This part turns with a robot's neck and carries the servo that nods the head. x is forward from the yaw axis, y to the right, heights from the chest's underside.

- Above: a servo horn, face at height 35.5, M1.6 threads at x ±6.8, y ±3.6.
- Below: a shoulder screw on the yaw axis, 3 mm across and 3 mm long, seated at height 0.
- Nodding servo: x 17.25 to 28.75, y -16.5 to 10.5, height 0.75 to 23.75. M1.6 threads in its left end at x = 19 and 27, heights 2.5 and 22. Its lead, with plug fitted, leaves that end at height 18.
- A 3.3 mm sleeve on that lead is held upright at x = 11.6, height 25.
- Fixed parts round the yaw axis reach 13 mm from it, up to height 12.
- The neck yaws 65° each way. Below the chest's underside, a fixed bar stands 5 mm behind the yaw axis.
- With the neck straight, the left foreleg swings past at y = -19.8. It is swung back before the neck yaws.
- The head's shell passes the upper end with a slot 13.2 mm wide.
- Peak 0.15 N m on either axis.
- 5 a year.

Supporting the neck at both ends keeps the yaw servo's bearing from carrying the head alone. That makes a C-shaped strap with a cradle at its side. Milled, it would take many set-ups; printed in resin, it is one piece.

The strap is 12 mm wide, which leaves 0.6 mm on each side in the head's slot, and 2.5 mm thick. Its upright part begins at x = 14.75, clear of the parts round the yaw axis. If it alone took the peak torque, 150 N mm / (12 × 2.5² / 6) = 12 MPa, and 150 N mm / (8.4 × 2.5² / 6) = 17 MPa where two 1.8 mm holes for the horn's screws cross it. Common printing resin breaks at some 50 MPa. A crash at speed would load it far more.

The cradle has a shelf, a partial back and a 2 mm end wall. A 3 mm slot in that wall is open at the top, so the lead drops in with its plug on. The case screws pass coarse 2.0 mm holes, which forgive a hole printed small. They don't forgive one out of place, since countersunk heads centre themselves; 0.1 mm off leaves a head 0.1 mm proud, which the foreleg still clears. The lower eye is 3.2 mm, and a small open seat holds the sleeve.

The part in build123d (millimetres):

```python
"""Neck bracket. Forward is -x here, and z = 0 lies 25 above the chest's underside."""

from build123d import *

CLEAR = {1.6: 1.8, 2: 2.2}
SINK = {1.6: 3.2, 2: 4.5}
COARSE_CLEAR = 2  # ISO 273 coarse, for M1.6 in printed pieces
RUNNING = 0.05
SHAFT_D = 3
LEAD_SLEEVE = (3.3, 2.5, 3.5)
FLOOR_Z = -25
FLOOR_T = 3
HEAD_X = -23
HEAD_Z = -7
MICRO_W = 11.5
MICRO_L = 23
MICRO_HORN = 32.5
MICRO_SCREWS = [(x, y) for x in (-4, 15.5) for y in (-4, 4)]
MICRO_HORN_SCREWS = [(6.8, -3.6), (6.8, 3.6), (-6.8, -3.6), (-6.8, 3.6)]
STRAP_T, STRAP_HALF, CRADLE_Y, CRADLE_T, CRADLE_RECESS = 2.5, 6, -16.5, 2, 0.7
NECK_SLEEVE_AT = (-11.6, 0, 0)
SLEEVE_WALL = 0.9
HORN_TOP = FLOOR_Z + FLOOR_T + MICRO_HORN
PIVOT_L = 3
X, Y, Z = Vector(1, 0, 0), Vector(0, 1, 0), Vector(0, 0, 1)
BELOW = (Align.CENTER, Align.CENTER, Align.MAX)
CUT = Mode.SUBTRACT


def level(z):
    """Sketch plane (x, y) at this height; extrudes upward."""
    return Plane.XY.offset(z)


def flank(y):
    """Sketch plane (x, z) at this y; extrudes toward the robot's left, -y."""
    return Plane.XZ.offset(-y)


def facing(point, out, x_dir=None):
    return Location(Plane(origin=point, x_dir=x_dir, z_dir=out))


def contour(*corners):
    """A polygon through (u, v) or (u, v, corner radius)."""
    with BuildSketch() as sketch:
        area = sum(a[0] * b[1] - a[1] * b[0] for a, b in zip(corners, corners[1:] + corners[:1]))
        Polygon(*[c[:2] for c in (corners if area > 0 else corners[::-1])], align=None)
        for u, v, radius in (c for c in corners if len(c) == 3):
            fillet(sketch.vertices().sort_by_distance((u, v, 0))[0], radius)
    return sketch.sketch


def block(xs, ys, zs, mode=Mode.ADD):
    with Locations((sum(xs) / 2, sum(ys) / 2, sum(zs) / 2)):
        Box(*[abs(b - a) for a, b in (xs, ys, zs)], mode=mode)


def drill(spots, out, d, depth):
    with Locations(*[facing(spot, out) for spot in spots]):
        Cylinder(d / 2, depth, align=BELOW, mode=CUT)


def countersink(spots, out, d, depth, mouth):
    with Locations(*[facing(spot, out) for spot in spots]):
        Cone(d / 2, mouth / 2, (mouth - d) / 2, align=BELOW, mode=CUT)
    drill(spots, out, d, depth)


def sleeve_seat(foot, wall):
    """An open seat for an upright lead sleeve; wall: the way to the wall that it stands on."""
    outside, _, length = LEAD_SLEEVE
    half = outside / 2 + SLEEVE_WALL
    extrude(facing(foot, Z, wall) * contour((-0.6, -half, 0.4), (half, -half), (half, half), (-0.6, half, 0.4)), length)
    drill([foot], -Z, outside + RUNNING, length)


back, bottom = HEAD_X + MICRO_W / 2, HEAD_Z + MICRO_W / 2 - MICRO_L
top, under, end_y = HORN_TOP + STRAP_T, FLOOR_Z - (PIVOT_L - STRAP_T) / 2, CRADLE_Y - CRADLE_T
with BuildPart() as bracket:
    extrude(flank(0) * contour((0, top), (-12.5, top, 2), (back, -1), (back, under - STRAP_T, 1), (0, under - STRAP_T), (0, under), (back + STRAP_T, under, 1),
                               (back + STRAP_T, -1.4), (-10.7, HORN_TOP, 1), (0, HORN_TOP)), STRAP_HALF, both=True)
    extrude(level(under - STRAP_T) * contour((0, -STRAP_HALF), (-6, -STRAP_HALF), (0, -4.5)), STRAP_T, mode=CUT)
    extrude(level(under - STRAP_T) * contour((0, STRAP_HALF), (-6, STRAP_HALF), (0, 4.5)), STRAP_T, mode=CUT)
    with Locations((0, 0, under)):
        Cylinder(4.5, STRAP_T, align=BELOW)
    extrude(level(HORN_TOP) * contour((0, -STRAP_HALF), (9.3, -STRAP_HALF, 2.5), (9.3, STRAP_HALF, 2.5), (0, STRAP_HALF)), STRAP_T)
    # the cradle of the pitch servo: shelf, back and end wall
    extrude(flank(9) * contour((back, bottom), (back - MICRO_W, bottom), (back - MICRO_W + 0.5, bottom - 1.3), (back, bottom - 1.3)), 9 - CRADLE_Y)
    block((back, back + 1.5), (CRADLE_Y, -STRAP_HALF), (bottom - 1.3, -8))
    extrude(flank(CRADLE_Y) * contour((back - MICRO_W - 1.2, bottom - 1.3, 1), (back + 1.5, bottom - 1.3, 1), (back + 1.5, 0.5, 1), (back - MICRO_W - 1.2, 0.5, 1)), CRADLE_T)
    extrude(flank(CRADLE_Y) * contour((HEAD_X - 1.5, -13.5, 1), (HEAD_X + 1.5, -13.5, 1), (HEAD_X + 1.5, 1), (HEAD_X - 1.5, 1)), CRADLE_T, mode=CUT)  # the lead drops in from above
    extrude(flank(end_y + CRADLE_RECESS) * contour((HEAD_X - 4, -20.3, 0.5), (HEAD_X + 4, -20.3, 0.5), (HEAD_X + 4, -5.5, 0.5), (HEAD_X - 4, -5.5, 0.5)), CRADLE_RECESS, mode=CUT)
    countersink([(HEAD_X + v, end_y, HEAD_Z - u) for u, v in MICRO_SCREWS], -Y, COARSE_CLEAR, CRADLE_T, SINK[1.6])
    sleeve_seat(NECK_SLEEVE_AT, -X)
    drill([(x, y, top) for x, y in MICRO_HORN_SCREWS], Z, CLEAR[1.6], STRAP_T)
    drill([(0, 0, top)], Z, 3.5, STRAP_T)
    drill([(0, 0, under)], Z, SHAFT_D + 0.2, STRAP_T)

result = bracket.part
```
